- Holds a robot arm's cable bundle beside a moving joint, so that the twist stays in the free length beyond it.
- Datum: a flat mounting face and the axis of its single M3 thread.
- Where it is tied, the bundle's centre is 17 mm above the face and its flank 6 mm to one side of the screw's axis. It passes over the screw, at most places parallel to the face and at others sloping along the flank's plane, by up to 50°.
- Bundles are 8 to 15 mm thick, held by one cable tie up to 4.5 mm wide.
- A cover lies 25 mm above the face at the tightest place.
- Load: 20 N from the bundle, in any direction.
- Indoors, among greased cables that must not be cut.
- Up to 1,600 a year, all alike.

One small angle serves every bundle, because the flank and not the centre is the fixed line. It is laser-cut from 1.5 mm stainless sheet and bent once. Tumbling takes the burrs off the edges that the cables touch, and the steel needs no plating.

The strip is 10 mm wide. Its foot has a 3.4 mm hole, and the upright's inner face stands 6 mm from it. The screw is driven before the bundle is laid over it.

The upright is 21 mm high, which stays under the cover. It has a single slot, 5 wide and 4 high, centred at 11.5. The tie goes through the slot, round the bundle and back over the top edge, so no second slot is needed. On a bundle that slopes by 45° or 50° it comes back round the upright's side edge instead. The foot is weakest at its hole, where 6.6 mm of width remains. A 20 N push at 17 mm bends that section with 325 N mm, or 130 MPa, below the steel's yield.

The part in FreeCAD (millimetres):

```python
"""Cable bracket."""

import math

import FreeCAD as App
import Part
from FreeCAD import Vector

CLEAR = {2: 2.4, 2.5: 2.9, 3: 3.4, 4: 4.5, 5: 5.5, 6: 6.6, 8: 9, 12: 14}
BRACKET = (10, 1.5, 21)
BRACKET_OFF = 6
BRACKET_TOE = 4.5
TIE_SLOT = (5, 4)
TIE_SLOT_Z = 11.5


size = BRACKET
toe = BRACKET_TOE
off = BRACKET_OFF
holes = [(0, 0)]
hole_d = CLEAR[3]
slots = [(0, TIE_SLOT_Z)]
slot = TIE_SLOT

w, t, h = size


def at(y, z):
    """A point of the section, on the bracket's -x side."""
    return Vector(-w / 2, y, z)


def bend(r):
    """The middle of the bend's arc of radius r."""
    return at(off - t + r * math.sqrt(0.5), 2 * t - r * math.sqrt(0.5))


section = Part.Wire([
    Part.LineSegment(at(-toe, 0), at(off - t, 0)).toShape(),
    Part.Arc(at(off - t, 0), bend(2 * t), at(off + t, 2 * t)).toShape(),
    Part.LineSegment(at(off + t, 2 * t), at(off + t, h)).toShape(),
    Part.LineSegment(at(off + t, h), at(off, h)).toShape(),
    Part.LineSegment(at(off, h), at(off, 2 * t)).toShape(),
    Part.Arc(at(off, 2 * t), bend(t), at(off - t, t)).toShape(),
    Part.LineSegment(at(off - t, t), at(-toe, t)).toShape(),
    Part.LineSegment(at(-toe, t), at(-toe, 0)).toShape(),
])
part = Part.Face(section).extrude(Vector(w, 0, 0))

for x, z in slots:
    corner = Vector(x - slot[0] / 2, off - 2 * t, z - slot[1] / 2)
    part = part.cut(Part.makeBox(slot[0], 4 * t, slot[1], corner))

for x, y in holes:
    part = part.cut(Part.makeCylinder(hole_d / 2, t, Vector(x, y, 0)))

result = part
Part.show(result)
```
